A knife bar hangs on a pivot, and something has to hold it level while it cuts and let it go for cleaning. That is this part: it reaches from the bar back to a fixed rail, where the user clamps it with a knob from above.

The undersides of bar and rail lie in one level plane. Measured to the rear from the pivot, the bar has two M5 threads at -10 and 2 mm, for screws of 20 mm put in from below; the threads are 10 mm deep. The knob's M6 stud comes down through a slot in the rail at 72 mm and reaches 10 mm below the plane. The rail ends at 81 mm.

When the knife is tilted up by 75 degrees, this part swings down through a notch 14 mm wide. Weight and cutting tip the knife with 0.5 Nm at most, and the edge should not move by more than 0.01 mm for it.

One per machine, 200 a year; leaf, resin and alcohol.

At 72 mm from the pivot, 0.5 Nm is only 7 N. A square bar of aluminium 6061-T6, 12 x 12 mm, bends 7 x 70³ / (3 x 69,000 x 1,728) = 0.007 mm between the last screw and the knob. It also passes the 14 mm notch with 1 mm on each side.

The 12 mm height suits both fastenings. An M5 x 20 screw passes through it and enters the bar by 8 mm. The knob's stud reaches 10 mm down, so it finds nearly the full M6 thread and doesn't stick out below.

The piece is 96 mm long, with 7 mm of metal beyond the outer hole centres, and ends 2 mm inside the rail's edge. Its top is flat from end to end, since bar and rail share a plane; the knob clamps it face to face and doesn't bend it.

It is sawn from stock, drilled with two 5.5 mm holes and tapped once.

CAD program (FreeCAD, mm):

```python
"""Tail. Clamped under the rail, it holds the edge at its height; set free, it lets the knife swing up for cleaning.

y runs to the rear, with the pivot at y = 78; the top, which meets bar and rail, lies on z = 0.
"""

import FreeCAD as App
import Part
from FreeCAD import Vector

CLEAR = {3: 3.4, 4: 4.8, 5: 5.5, 6: 6.6, 8: 9}  # ISO 273 clearance holes
KNOB_Y = 150
TAIL_W = 12
TAIL_SCREWS = (68, 80)
TAIL_MARGIN = 7

tail = Part.makeBox(
    TAIL_W,
    KNOB_Y - TAIL_SCREWS[0] + 2 * TAIL_MARGIN,
    TAIL_W,
    Vector(-TAIL_W / 2, TAIL_SCREWS[0] - TAIL_MARGIN, -TAIL_W),
)
for y in TAIL_SCREWS:
    tail = tail.cut(Part.makeCylinder(CLEAR[5] / 2, TAIL_W, Vector(0, y, -TAIL_W)))
tail = tail.cut(Part.makeCylinder(6 / 2, TAIL_W, Vector(0, KNOB_Y, -TAIL_W)))

result = tail
Part.show(result)
```
